A hand cart is carried on a forklift by two sleeves in its base, which also serve as its feet. Design the sleeve; 1,200 are needed a year. It takes a fork 100 mm wide and 45 mm high, with room for careless driving, over a base length of 530 mm. Closing strips 3 mm thick will be welded across its underside at both ends. Cross members join its inner side: at the front a flat one reaching 86 mm above the ground, at the rear one 92 mm high that must end flush with the sleeve's top. A wheel bracket stands on the top, its outer face 185 mm from the inner side, along the last 92 mm. The tyre begins 202 mm from the inner side and needs 5 mm of air. Cart and load put 590 N on each fork. The sleeve lives outdoors on rough concrete.

The pocket is a channel, open below, 192 mm wide, 92 mm high and 530 mm long. Closing strips are coming anyway, so a full tube would only add metal. It is laser cut from 3.04 mm S355 and bent twice on the press brake, then welded and powder coated.

Inside it is 186 mm wide, and 86 mm high above the strips, so a 100 mm fork has 43 mm on each side. The outer leg stays 10 mm from the tyre.

On the forks, the cart hangs from the sleeve's inner side, and nothing holds the outer leg. With a fork under the middle of the roof, the inner bend therefore takes 590 N x 93 mm = 55 N m. Over 530 mm of sheet that is 67 MPa, which leaves room for bumps.

The inside bend radius equals the thickness. The roof is therefore flat from 6 mm inside its edge, and the wheel bracket, whose face lies 7 mm inside that edge, stands wholly on the flat.

The model, in CadQuery:

```python
"""Fork pocket."""

import cadquery as cq

GA11 = 3.04
BASE_L = 530
POCKET_W, POCKET_H = 192, 92  # takes a fork of 100 x 45 and more
SLIT_L, SLIT_PITCH, SLITS, SLIT_Z = 56, 92, 5, 23
SLIT_W, SLIT_DEPTH = 0.2, 0.3  # the hairline slits are scored, not cut through


def block(width, height, radius):
    """Block standing on y = 0, with its two upper long edges rounded."""
    return (
        cq.Workplane("XY")
        .box(width, height, BASE_L, centered=(True, False, True))
        .edges("|Z and >Y")
        .fillet(radius)
    )


# bent sheet, with an inside bend radius of one thickness
pocket = block(POCKET_W, POCKET_H, 2 * GA11).cut(
    block(POCKET_W - 2 * GA11, POCKET_H - GA11, GA11)
)

slits = (
    cq.Workplane("XZ", origin=(0, SLIT_Z, 0))
    .rarray(POCKET_W, SLIT_PITCH, 2, SLITS)
    .box(2 * SLIT_DEPTH, SLIT_L, SLIT_W)
)

result = pocket.cut(slits)
```
